A battery door on an outdoor rover must keep rain and splashes out of an opening 212 mm wide and 111 mm high, with 2 mm corner radii, in a flat coated panel. From the opening's centre the flat door reaches 114 mm to each side, 61.5 mm up and 64 mm down; latched, it stands 3 mm off the panel, and its sprung latch bolts reach 3 mm past the opening's upper edge and hook behind it. The bolts start 5.1 mm inside the door's inner face, which is bare where it overlaps the panel. A socket's head comes down to 62.5 mm above centre. The door is opened at each battery change and shut by hand, so the closing force must stay low; 150 seals are needed a year.

The 3 mm gap sets the thickness. Foam of 4 mm is squeezed by a quarter, enough to take up small waves in the sheet without making the door hard to latch. I choose soft, self-adhesive EPDM foam, which stands weather and needs no groove or clips.

The seal is a closed ring with no joint to leak, laser cut from sheet, so no die has to be paid for. It is only 4 mm wide, which keeps the squeezed area and the closing force small.

Its inner edge stands 1 mm back from the opening, so that the foam's whole width meets the panel. The latch bolts reach 3 mm past the opening: stuck to the panel, the foam would be caught 2 mm deep by the sprung bolts each time the door is shut, and would tear. I therefore stick the ring to the door's inner face: there it moves with the bolts, which start 1.1 mm beyond the 4 mm foam. Its outer edge measures 222 x 121 mm. That leaves it under the door all round, with 1 mm to spare at the top, and below the socket's head.

The part in CadQuery (millimetres):

```python
"""Door seal, drawn unsqueezed on the latched door's inner face: it stands 1 mm into the panel.

X is forward and Z up from the vehicle's datum on the floor; the opening's centre lies at X = -386, Y = 0, Z = 194.5.
"""

import cadquery as cq

FOAM_T = 4
FOAM_GAP = 3  # between the panel and the latched door
TAIL = -386
HATCH_Y, HATCH_LOW, HATCH_TOP = 106, 139, 250


def hatch_pad(x, grow, depth):
    """Extrudes a rounded rectangle that is centred on the hatch."""
    return (
        cq.Workplane("YZ", origin=(x, 0, (HATCH_LOW + HATCH_TOP) / 2))
        .rect(2 * (HATCH_Y + grow), HATCH_TOP - HATCH_LOW + 2 * grow)
        .extrude(depth)
        .edges("|X")
        .fillet(2 + grow)
    )


seal = hatch_pad(TAIL - FOAM_GAP, 5, FOAM_T).cut(hatch_pad(TAIL - FOAM_GAP, 1, FOAM_T))

result = seal
```
